Under the bench plate of a press cabinet, two of these parts take the press's holding-down bolts, one at each side. They run front to rear between two 40 mm tubes whose facing sides are 440 mm apart, and lie against the underside of the plate.

From the front tube's face, the M12 bolts come down at 57 mm and 423 mm, both on one line. They reach 17 mm below the plate. Nobody can hold a nut there once the cabinet is equipped.

Press, tool and fixture weigh 275 kg. Allow for one part carrying it all: 2,700 / 2 = 1,350 N at each bolt. A cable opening in the plate begins 68 mm inward of the bolt line and must stay free. A 3 mm bar for cable ties joins the two, 392 mm from the front tube. Make 100 a year for use indoors.

With no access for nuts, the bolts need threads in the part, so it is solid bar: S235 flat, 40 × 16 mm, sawn to 440 mm, tapped and welded between the tubes.

The 16 mm thickness gives each M12 bolt 16 mm of thread, and the bolt ends 1 mm below it.

The front bolt, 57 mm from the end, bends the bar most. The moment is at most 1,350 × 57 = 77 N·m. Beside the thread 28 mm of width is left, so the section modulus is 28 × 16² / 6 = 1,195 mm³ and the stress 64 MPa, well under the 235 MPa yield.

The 40 mm width leaves 14 mm of steel on each side of a thread and stays 48 mm clear of the cable opening.

Both threads lie on the centre line, so one part serves left and right. The bolts are not symmetrical along it: the end with 57 mm goes to the front, the end with 17 mm to the rear.

The part in FreeCAD (millimetres):

```python
"""Bearer. Its origin lies on the bolt line, midway between the tubes and level with the plate's underside; y runs to the rear, so the front tube's face is at y = -220."""

import FreeCAD as App
import Part
from FreeCAD import Vector

CAB_D = 520
TUBE = 40
OPENING_D = CAB_D - 2 * TUBE
BEARER_W, BEARER_T = 40, 16
FRONT_Y = -185
BACK_Y = 225
LUG_L = 44

BEARER_HOLES = [(0, y, 0) for y in (BACK_Y - LUG_L / 2, FRONT_Y + LUG_L / 2)]

part = Part.makeBox(BEARER_W, OPENING_D, BEARER_T, Vector(-BEARER_W / 2, -OPENING_D / 2, -BEARER_T))
for point in BEARER_HOLES:
    part = part.cut(Part.makeCylinder(12 / 2, BEARER_T, Vector(*point), Vector(0, 0, -1)))

result = part
Part.show(result)
```
